Wet clippings must not get past a mower's blade motor into the dry box above, though the motor moves up and down by 42 mm. Take the roof's underside as datum. The motor, 57 mm across, stands on a plate 17.5 mm below it at the highest setting and 59.5 mm at the lowest. A cup clamps down on that plate out to 38 mm radius, leaving a gap of 1.5 mm; six spigots of 6.4 mm cross the gap at 33.5 mm radius.

A fixed guide of 42.8 mm radius hangs 15 mm from the roof. At the roof, a ring with a groove 2.8 mm wide and 2.5 mm deep at 67 mm radius clamps the outer edge; its inner lip stays 1.4 mm below the roof, to let the bellows through, and inside it, 63.5 mm radius is free. Expect sun-warmed air, water and grass juice, and 30,000 pieces a year.

A sliding seal round the motor would collect grit, so the part is a bellows that only bends. EPDM stands water, weather and repeated folding.

At the highest setting it has to fold into 17.5 mm. Five flat flanks, 1.2 mm thick, lie over one another between 43.8 and 62 mm radius, clear of both guide and ring. Its section is about 110 mm long, while the lowest setting asks for only about 66 mm in a straight line, so it unfolds without being stretched. The folds have an inner radius of 1.3 mm.

The floor is 2 mm thick in a 1.5 mm gap, which squeezes it by 0.5 mm. Its holes are 0.6 mm smaller than the motor and the spigots, and grip them. A bead 3 mm high does the same job in the 2.5 mm groove. It is pressed round a core with two side cheeks, then blown off the core with air.

The model, in build123d:

```python
"""Boot. A bellows that shuts the dry box off from the cutting room. Its floor grips the motor and the cup's spigots.
Drawn at the highest setting, on the motor's axis; z runs up from the lawn, so the roof's underside lies at 108 and the top of the motor's plate at 90.5."""

import math
from build123d import *

LEAST_DRAFT = 0.6
WALL = 3.5


def polar(r, angle, x=0.0, y=0.0):
    return x + r * math.cos(math.radians(angle)), y + r * math.sin(math.radians(angle))


ROOF_Z = 108
GUARD_Z = 84
MOTOR_PLATE_T = 3
MOTOR_PLATE_Z = GUARD_Z + WALL
CUTTER_Z = MOTOR_PLATE_Z + MOTOR_PLATE_T
CUP_SCREW_R, CUP_SPIGOT_D, GUARD_SCREW_ANGLES, PLATE_SCREW_ANGLES = 33.5, 6.4, (60, 180, 300), (0, 120, 240)
BOOT_RS, BOOT_T, BOOT_FOLD_R, BOOT_FLANKS, BOOT_FLOOR_T, BOOT_SQUEEZE, BOOT_GRIP = (45, 62), 1.2, 1.3, 5, 2, 0.5, 0.3
BOOT_BEAD_R = 67
BOOT_BEAD = (1.8, 3)
CUP_R = 38
CUP_Z = CUTTER_Z + BOOT_FLOOR_T - BOOT_SQUEEZE
CUTTER_D = 57
SIDE = Plane(origin=(0, 0, 0), x_dir=(1, 0, 0), z_dir=(0, -1, 0))  # outlines in x and z


def slope(angle):
    return math.tan(math.radians(angle))


def contour(points, grow=0.0, z=0.0, least=0.0):
    """A closed outline through (x, y, corner radius), moved outward by grow; every corner has the least radius or more."""
    corners = [Vector(p[0], p[1], z) for p in points]
    ways = [(b - a).normalized() for a, b in zip(corners, corners[1:] + corners[:1])]
    hand = math.copysign(1, sum(a.cross(b).Z for a, b in zip(corners, corners[1:] + corners[:1])))
    ends, edges = [], []
    for point, corner, before, after in zip(points, corners, ways[-1:] + ways, ways):
        turn = math.atan2(before.cross(after).Z, before.dot(after))
        mean = before + after
        tip = corner + Vector(mean.Y, -mean.X).normalized() * (hand * grow / math.cos(turn / 2))
        r = max(point[2] + grow * hand * math.copysign(1, turn), 0.3, least) if len(point) > 2 and point[2] else least
        if not r:
            ends.append((tip, None, tip))
            continue
        leg = r * abs(math.tan(turn / 2))
        ends.append((tip - before * leg, tip + (after - before).normalized() * (r / math.cos(turn / 2) - r), tip + after * leg))
    for (start, middle, end), following in zip(ends, ends[1:] + ends[:1]):
        edges += [Edge.make_three_point_arc(start, middle, end)] if middle is not None else []
        edges.append(Edge.make_line(end, following[0]))
    return Wire(edges)


def peg(x, y, z0, z1, d, draft=LEAST_DRAFT, on=Plane.XY):
    """A round boss or core pin of diameter d at z0, narrowing toward z1."""
    base = Plane(on.from_local_coords((x, y, z0)), on.x_dir, on.z_dir * math.copysign(1, z1 - z0))
    return Solid.make_cone(d / 2, d / 2 - abs(z1 - z0) * slope(draft), abs(z1 - z0), base) if draft else Solid.make_cylinder(d / 2, abs(z1 - z0), base)


def pin(x, y, z0, z1, d, on=Plane.XY):
    return peg(x, y, z0, z1, d, 0, on)


def turned(profile, x=0.0, y=0.0, start=0.0, angle=360.0):
    """A section of (radius, z, corner radius), turned about an upright axis."""
    return Solid.revolve(SIDE * Face(contour(profile)), angle, Axis.Z).rotate(Axis.Z, start).translate((x, y, 0))


def ring(r0, r1, z0, z1, x=0.0, y=0.0, draft=LEAST_DRAFT, start=0.0, angle=360.0):
    """A round wall that thins from z0 to z1."""
    lean = abs(z1 - z0) * slope(draft)
    return turned([(r0, z0), (r1, z0), (r1 - lean, z1), (r0 + lean, z1)], x, y, start, angle)


def cup_screws():
    return [polar(CUP_SCREW_R, a) for a in PLATE_SCREW_ANGLES + GUARD_SCREW_ANGLES]


def boot_path():
    """The wet face of the bellows, from its floor to its bead."""
    (inner, outer), pitch = BOOT_RS, (ROOF_Z - BOOT_T - CUTTER_Z) / (BOOT_FLANKS - 1)
    levels = [CUTTER_Z + k * pitch + BOOT_T * (k % 2) for k in range(BOOT_FLANKS)]
    return [(CUP_R, CUTTER_Z), *[(inner if k % 2 else outer, z) for k in range(BOOT_FLANKS - 1) for z in levels[k:k + 2]], (BOOT_BEAD_R, levels[-1])]


def strip_section(path, t, r):
    """A strip of thickness t along a line of (x, z) corners, bent with the inner radius r; the line is its face on the right hand."""
    points = [Vector(*p) for p in path]
    ways = [(b - a).normalized() for a, b in zip(points, points[1:])]
    near, far = [], []
    for point, before, after in zip(points, ways[:1] + ways, ways + ways[-1:]):
        turn = math.atan2(before.cross(after).Z, before.dot(after))
        mean = (before + after).normalized()
        other = point + Vector(-mean.Y, mean.X) * (t / math.cos(turn / 2))
        near.append((point.X, point.Y, (r + t if turn > 0 else r) * (abs(turn) > 1e-6)))
        far.append((other.X, other.Y, (r if turn > 0 else r + t) * (abs(turn) > 1e-6)))
    return near + far[::-1]


width, height = BOOT_BEAD
with BuildPart() as boot:
    add(turned(strip_section(boot_path(), BOOT_T, BOOT_FOLD_R)))
    add(ring(CUTTER_D / 2 - BOOT_GRIP, CUP_R + 1, CUTTER_Z, CUTTER_Z + BOOT_FLOOR_T, draft=0))
    add(ring(BOOT_BEAD_R - width / 2, BOOT_BEAD_R + width / 2, ROOF_Z, ROOF_Z - height, draft=0))
    add([pin(x, y, CUTTER_Z - 1, CUP_Z + 1, CUP_SPIGOT_D - 2 * BOOT_GRIP) for x, y in cup_screws()], mode=Mode.SUBTRACT)

result = boot.part
```
